Between the base and the upper body of a reception robot lies one level plate, 2,000 a year. Measured from its centre, with y to the rear, it rests on four pillars tapped M4 at (±68.0, ±45.9). It carries a column on four M5 screws at (±50.1, ±17.3) and a plastic dome on four M4 screws at (±25, ±52). All these screws are driven from above, and nobody can hold a nut below. A cable loom rises through a grommet that fits a 25 mm hole at (0, 32). A spinning scanner ends 5.7 mm under the pillars' tops. A visitor's push on the head reaches the plate as a bending moment of up to 15 N m. It works indoors, out of sight.

Everything the plate meets is a hole in one plane, so it is a flat laser-cut blank of 2 mm S235, zinc plated, with no bends.

The worst push is fore and aft. The pillars answer 15 N m with 163 N per pair, 28.6 mm beyond the column's screws. That is 4.7 N m across about 141 mm of net width, or some 50 MPa on average, well below the steel's 235 MPa.

The column's and dome's holes are 6.4 and 5.4 mm, for self-clinching M5 and M4 nuts pressed in from below, so every screw goes in from above. The pillars' holes are plain 4.5 mm clearance.

The outline is 154 × 122 mm with 14 mm corners. It leaves more than 6 mm of steel outside the outermost holes. Its underside stays flat over the scanner.

The model, in build123d:

```python
"""Waist plate. It bridges the scanner on four stays and carries column and deck."""

import math
from build123d import *

SHEET = 2  # thickness of the sheet
CLEAR = {2.2: 2.6, 2.9: 3.4, 3: 3.4, 3.5: 3.9, 4: 4.5, 4.2: 4.8, 5: 5.5, 8: 8.4}  # clearance hole for each screw
CLINCH = {3: (4.2, 6.3, 1.5), 4: (5.4, 7.9, 2), 5: (6.4, 8.7, 2)}  # shank, body and height of the self-clinching nuts
LOOM_AT, GROMMET_D = (0, 32), 25  # where the main loom rises
PILLAR_ANGLE = 56
STAY_R = 82
STAYS = [(sx * STAY_R * math.sin(math.radians(PILLAR_ANGLE)), sy * STAY_R * math.cos(math.radians(PILLAR_ANGLE))) for sx in (-1, 1) for sy in (-1, 1)]
WAIST_SIZE = (154, 122)
DECK_WELLS = [(x, y) for x in (-25, 25) for y in (-52, 52)]
COLUMN_PCD, COLUMN_ANGLE = 106, 19  # four M5 at each end; the lower four are undone from above, and column, neck and head lift off as one
COLUMN_SCREWS = [(sx * COLUMN_PCD / 2 * math.cos(math.radians(COLUMN_ANGLE)), sy * COLUMN_PCD / 2 * math.sin(math.radians(COLUMN_ANGLE))) for sx in (-1, 1) for sy in (-1, 1)]

with BuildPart() as plate:
    with BuildSketch():
        RectangleRounded(*WAIST_SIZE, 14)
        for d, spots in ((CLEAR[4], STAYS), (CLINCH[5][0], COLUMN_SCREWS), (CLINCH[4][0], DECK_WELLS), (GROMMET_D, [LOOM_AT])):
            with Locations(*spots):
                Circle(d / 2, mode=Mode.SUBTRACT)
    extrude(amount=SHEET)

result = plate.part
```
